Four horizontal vacuum tubes lie side by side at 1,150 mm pitch, each on two of these saddles. That's 480 a year.

All positions are from the tube's axis.

- **Tube:** its outside is a 304L water jacket of 837 mm diameter and 4 mm wall. The saddle is joined to it permanently.
- **Bearer:** a steel tube crossing under the vacuum tube, its top 570 mm below the axis. It's 60 mm wide with corners of 16 mm radius. M10 screws go into it 300 mm to either side, on its centre line.
- **Linear slide:** it lies lengthwise under the tube's mouth end, centred, standing at the level of the bearer's top. Its case, 200 mm wide and 90 mm high, ends 5 mm before the bearer's centre line, and its motor, 80 mm square, goes on through the saddle.
- **Hoses:** they need a tying point 405 mm to one side and 480 mm down.

A tube with water and load weighs about 750 kg, an estimate. Its tail end is the heavier, so allow 5 kN a saddle.

Each saddle is one 8 mm sheet of 304L, laser cut and folded once into an upright and a foot. The same steel as the jacket makes the weld simple.

The upright is 870 mm wide, well within the 1,150 mm pitch. It's cut to the jacket's 837 mm circle and reaches up to 240 mm below the axis, so it holds the tube over 110° and gives about 800 mm of weld along a thin wall.

An opening 220 mm wide and 100 mm high leaves 10 mm on either side of the slide's case, and lets its motor through. It divides the foot into two, each 325 mm long with one 11 mm hole for its M10 screw.

The upright stands beside the bearer, so the foot bends. From the flat of the bearer to the upright is 35 mm: 5,000 N × 35 mm / (650 × 8² / 6 mm³) = 25 MPa, far below the yield of about 170 MPa.

Two 10 mm holes take the hose tie.

The model, in CadQuery:

```python
"""Chamber saddle."""

import cadquery as cq

BOTH = (-1, 1)
M10_CLEAR = 11

TUBE_Z, BEARER_Z = 2040, 1470
SADDLE_WIDTH, SADDLE_SHEET, SADDLE_BEND, SADDLE_FOOT, SADDLE_BOLT, SADDLE_TIE = 870, 8, 15, 75, (300, 45), (405, -480)
JACKET_D = 837
SLIDE_WIDTH, SLIDE_HEIGHT = 200, 90
TIE_SLOT = (12, 6, 24)


def make_chamber_saddle():
    foot = BEARER_Z - TUBE_Z
    bend_end = foot + SADDLE_SHEET + SADDLE_BEND
    saddle = (
        cq.Workplane("YZ")
        .moveTo(-240, SADDLE_SHEET)
        .lineTo(bend_end, SADDLE_SHEET)
        .tangentArcPoint((foot, -SADDLE_BEND), relative=False)
        .lineTo(foot, -SADDLE_FOOT)
        .lineTo(foot + SADDLE_SHEET, -SADDLE_FOOT)
        .lineTo(foot + SADDLE_SHEET, -SADDLE_BEND)
        .tangentArcPoint((bend_end, 0), relative=False)
        .lineTo(-240, 0)
        .close()
        .extrude(SADDLE_WIDTH / 2, both=True)
    )
    jacket = cq.Workplane("XY").circle(JACKET_D / 2).extrude(SADDLE_SHEET)
    # the slide's motor passes
    motor = (
        cq.Workplane("XY", origin=(0, foot, SADDLE_SHEET))
        .rect(SLIDE_WIDTH + 20, 2 * SLIDE_HEIGHT + 20)
        .extrude(-2 * SADDLE_FOOT)
        .edges("|Z")
        .fillet(10)
    )
    bolts = (
        cq.Workplane("XZ", origin=(0, foot, 0))
        .pushPoints([(k * SADDLE_BOLT[0], -SADDLE_BOLT[1]) for k in BOTH])
        .circle(M10_CLEAR / 2)
        .extrude(-SADDLE_SHEET)
    )
    ties = (
        cq.Workplane("XY")
        .pushPoints([(SADDLE_TIE[0] + k * TIE_SLOT[2] / 2, SADDLE_TIE[1]) for k in BOTH])
        .circle(10 / 2)
        .extrude(SADDLE_SHEET)
    )
    return saddle.cut(jacket).cut(motor).cut(bolts).cut(ties)


result = make_chamber_saddle()
```
